A locknut has to clamp the inner ring of a small bearing without touching the outer ring, which can turn the other way. Design the piece that goes between them.

Measure down from the bearing's lower face. The shaft is 20.01 mm in diameter to 2 mm down, then relieved to 18.4 mm until 4 mm, where an M20 × 1 thread begins. The bearing is 20 × 32 × 7 mm; its inner ring is 23.8 mm across at the face. The nut's face is 26 mm across and its body 32 mm. The nut must not run onto the ground seat. Allow 5 kN of clamping force. It runs in air with a trace of grease. Sixty a year.

The nut is wider than the inner ring, so pressed directly on the bearing its rim would run very close to the outer ring. It also couldn't get there: the ground seat reaches 2 mm down and is larger than the nut's thread.

A collar 3 mm high solves both. It stops the nut in the middle of the shaft's relief, 1 mm past the end of the thread and 1 mm short of the seat, and leaves 3 mm of air to the outer ring. Its outside is 23.5 mm, just within the inner ring's 23.8. The bore is 20.1 mm, which slides over the seat and is still guided by it.

With 0.2 mm chamfers the faces run from 20.5 to 23.1 mm, or 89 mm². At 5 kN that is 56 MPa, low for stainless 304. It is turned from bar.

The model, in build123d:

```python
"""Bearing collar. z = 0 is the face on the nut; the bearing's lower face lies at z = 3."""

import math
from build123d import *

EDGE = 0.3
INNER_D = 20
SMALL_SHOULDER_D = 23.5
COLLAR_H = 3


def contour(corners, foot=0):
    """The (radius, z) points of a turned outline. A corner is (diameter, z) or (diameter, z, chamfer)."""
    plain = [(c[0] / 2, c[1] - foot) for c in corners]
    points = []
    for k, (corner, here) in enumerate(zip(corners, plain)):
        if len(corner) == 2:
            points.append(here)
            continue
        for other in (plain[k - 1], plain[(k + 1) % len(plain)]):
            share = corner[2] / math.dist(here, other)
            points.append(tuple(a + (b - a) * share for a, b in zip(here, other)))
    return points


def half_section(corners, foot=0):
    """The sketch that a turned piece is revolved from."""
    return Plane.XZ * Face(Wire.make_polygon(contour(corners, foot)))


def ring(bore, outside, height, edge=EDGE):
    return [(outside, 0, edge), (outside, height, edge), (bore, height, edge), (bore, 0, edge)]


BEARING_COLLAR = ring(INNER_D + 0.1, SMALL_SHOULDER_D, COLLAR_H, 0.2)
corners = BEARING_COLLAR

with BuildPart() as part:
    revolve(half_section(corners), Axis.Z)

result = part.part
```
